Joins a gearmotor's shaft to a sprocket made of two discs, on a small tracked robot. Distances in mm run outward from the motor's mounting face.

- Shaft: 5 diameter, ends at 16; a flat 2 from its centre runs over the last 10.5. The motor's boss ends at 4.
- Inner disc: from 16.5 to 18.5, with a 13.3 centring hole. Three spacers, 17 long and screwed to both discs, hold it to the outer disc and drive it.
- Outer disc: from 35.5 to 37.5. Its 6.4 centre hole has two opposite notches, 3.3 wide, reaching a diameter of 9.3. An M6 x 12 screw with a 10 mm head clamps it from outside.
- Torque: 1.0 N m in both directions.
- The outer disc's position must come right without measuring.
- The sprocket must come off the shaft with hand tools.
- Dry indoor use; 4,000 a year.

The hub has to place the outer disc by itself, so its bore is blind: 5 H7 and 11 mm deep, with a floor that stops on the shaft's end. The hub then starts 1 mm clear of the motor's boss, and its 30.5 mm length ends at the outer disc.

I turn it from 6061-T6 bar, with bore, floor and body in one chucking. The 13 mm body centres the inner disc and leaves a 4 mm wall for two M3 set screws at 90 degrees, 6 mm from the motor end. One bears on the flat.

Friction under the M6 head alone should not carry the torque. A turned spigot is milled down to two dogs, 3 mm wide, which engage the disc's notches. Each takes 1,000 / (2 x 3.54) = 141 N on a face of 1.4 x 1.6 mm, or 63 MPa. They stand 1.6 mm high in a 2 mm disc, so the screw head clamps the disc and not the dogs.

The part in build123d (millimetres):

```python
"""Drive hub. Stands on the end that faces the gearmotor: z = 0 is 5 mm out from the motor's mounting face.
TRACK_Y, DISC_OUT, MOTOR_FACE and HUB_START are measured from the robot's middle."""

import math
from build123d import *

SHEET = 2                           # the discs, and the frame's side that the motor is screwed to
M3 = 3
EDGE = 0.3
SPACER_L = 17
TRACK_Y = 65
DISC_OUT = TRACK_Y + SPACER_L / 2 + SHEET
FRAME_W = 80
MOTOR_FACE = FRAME_W / 2 - SHEET
SHAFT_D = 5
SHAFT_L = 16
HUB_D, HUB_START = 13, 43
HUB_L = DISC_OUT - SHEET - HUB_START
HUB_BORE_L = MOTOR_FACE + SHAFT_L - HUB_START       # the shaft's end stops on the bore's floor, which places the outer disc
DOG_D, DOG_W, DOG_H = 9, 3, 1.6     # two driving dogs, which the M6 screw's head covers
HUB_THREAD, HUB_THREAD_L, HUB_DRILL, HUB_DRILL_L, M6_CLEAR = 6, 12, 5, 15, 6.4
SET_SCREW_Z = 6
UP = (Align.CENTER, Align.CENTER, Align.MIN)


def drill_point(d):
    """Length of the cone that a 118 degree drill leaves."""
    return d / 2 / math.tan(math.radians(118 / 2))


top, thread_end, drill_end = HUB_L + DOG_H, HUB_L - HUB_THREAD_L, HUB_L - HUB_DRILL_L
with BuildPart() as hub:
    with BuildSketch(Plane.XZ):         # blind bore 5 H7 for the gearmotor's D shaft, M6 in the outer end
        Polygon((SHAFT_D / 2 + EDGE, 0), (HUB_D / 2 - EDGE, 0), (HUB_D / 2, EDGE), (HUB_D / 2, HUB_L - EDGE), (HUB_D / 2 - EDGE, HUB_L),
                (DOG_D / 2, HUB_L), (DOG_D / 2, top - EDGE), (DOG_D / 2 - EDGE, top),
                (M6_CLEAR / 2, top), (M6_CLEAR / 2, HUB_L), (HUB_THREAD / 2, HUB_L - drill_point(M6_CLEAR - HUB_THREAD)),
                (HUB_THREAD / 2, thread_end), (HUB_DRILL / 2, thread_end), (HUB_DRILL / 2, drill_end), (0, drill_end - drill_point(HUB_DRILL)),
                (0, HUB_BORE_L), (SHAFT_D / 2, HUB_BORE_L), (SHAFT_D / 2, EDGE), align=None)
    revolve(axis=Axis.Z)
    with BuildSketch(Plane.XY.offset(HUB_L)):       # leaves the two dogs that drive the outer disc
        Circle(HUB_D)
        Rectangle(DOG_W, HUB_D, mode=Mode.SUBTRACT)
    extrude(amount=DOG_H, mode=Mode.SUBTRACT)
    with Locations(Location((0, 0, SET_SCREW_Z), (0, 90, 0)), Location((0, 0, SET_SCREW_Z), (-90, 0, 0))):
        Cylinder(M3 / 2, HUB_D, align=UP, mode=Mode.SUBTRACT)       # two set screws

result = hub.part
```
